Spring tabs on a removable rack hold a stack of microplates, and this part, on the rod of an air cylinder, pulls one tab open or presses it against rimless ware. With the extended rod's shoulder and axis as datum, the tab ends in a downward prong, 2 mm thick and 40 mm wide, centred 4 mm inward with its tip 3.75 mm above the axis; the non-rotating rod has an M3 end 6 mm long, retracts 4 mm and pushes with 51 N (78.5 mm² × 0.65 MPa). The rack drops in from above and must not seat while the rod is retracted; plates pass 8.85 mm inward, a shelf lies 8.75 mm below the axis, the tab's body 10.25 mm above, and the bay is 44.4 mm wide, with spills and 70% ethanol about and 800 parts needed a year.

The part has to catch a descending prong, move it both ways and refuse it when retracted, and one cross-section does all three. So it is a 36 mm slice of 6063 extrusion with a single M3 thread across it, hard anodised because the prong rubs in it at every seating.

The slot is 3.4 mm wide, which leaves 0.7 mm each side of the prong. The clamp is screwed up to the rod's shoulder, then turned back less than a turn until the slot faces up. That shifts it by less than the 0.5 mm pitch, so the prong still enters. Turned back, it is no longer tight against the shoulder, and on a dry thread it would work loose and tilt, and its slot could miss the prong. So the M3 thread is set with thread locker, left to cure with the slot up. Anodised aluminium cures it slowly, so the thread is wetted with the locker's activator first. The mouth flares to 5 mm to lead it in.

Retracted by 4 mm, the flat land on the slot's inner side lies under the prong and blocks the rack.

The outer slot wall is 2.3 mm thick: 51 N × 4.7 mm / (36 × 2.3² / 6) = 7.6 MPa, which is little for 6063-T6.

The model, in CadQuery:

```python
"""Clamp. The rod's axis is the X axis, its extended shoulder is at x = 73, inward is -X and up is +Z."""

import cadquery as cq

ROD_END = 73
TAB_W = 40
PRONG_X = 69

clamp = (
    cq.Workplane("XZ", origin=(0, TAB_W / 2 - 2, 0))
    .moveTo(64.8, 9.2)
    .lineTo(64.8, -4.5)
    .tangentArcPoint((0.5, -0.5))
    .lineTo(ROD_END - 0.5, -5)
    .tangentArcPoint((0.5, 0.5))
    .lineTo(ROD_END, 8.7)
    .tangentArcPoint((-0.5, 0.5))
    .lineTo(PRONG_X + 2.5, 9.2)
    .lineTo(PRONG_X + 1.7, 7.7)
    .lineTo(PRONG_X + 1.7, 3.5)
    .tangentArcPoint((-0.5, -0.5))
    .lineTo(PRONG_X - 1.2, 3)
    .tangentArcPoint((-0.5, 0.5))
    .lineTo(PRONG_X - 1.7, 7.7)
    .lineTo(PRONG_X - 2.5, 9.2)
    .close()
    .extrude(TAB_W - 4)
)
# M3 thread, set on the rod with activator and thread locker, and cured with the slot up
clamp = clamp.cut(cq.Workplane("YZ", origin=(60, 0, 0)).circle(3 / 2).extrude(ROD_END - 60))

result = clamp
```
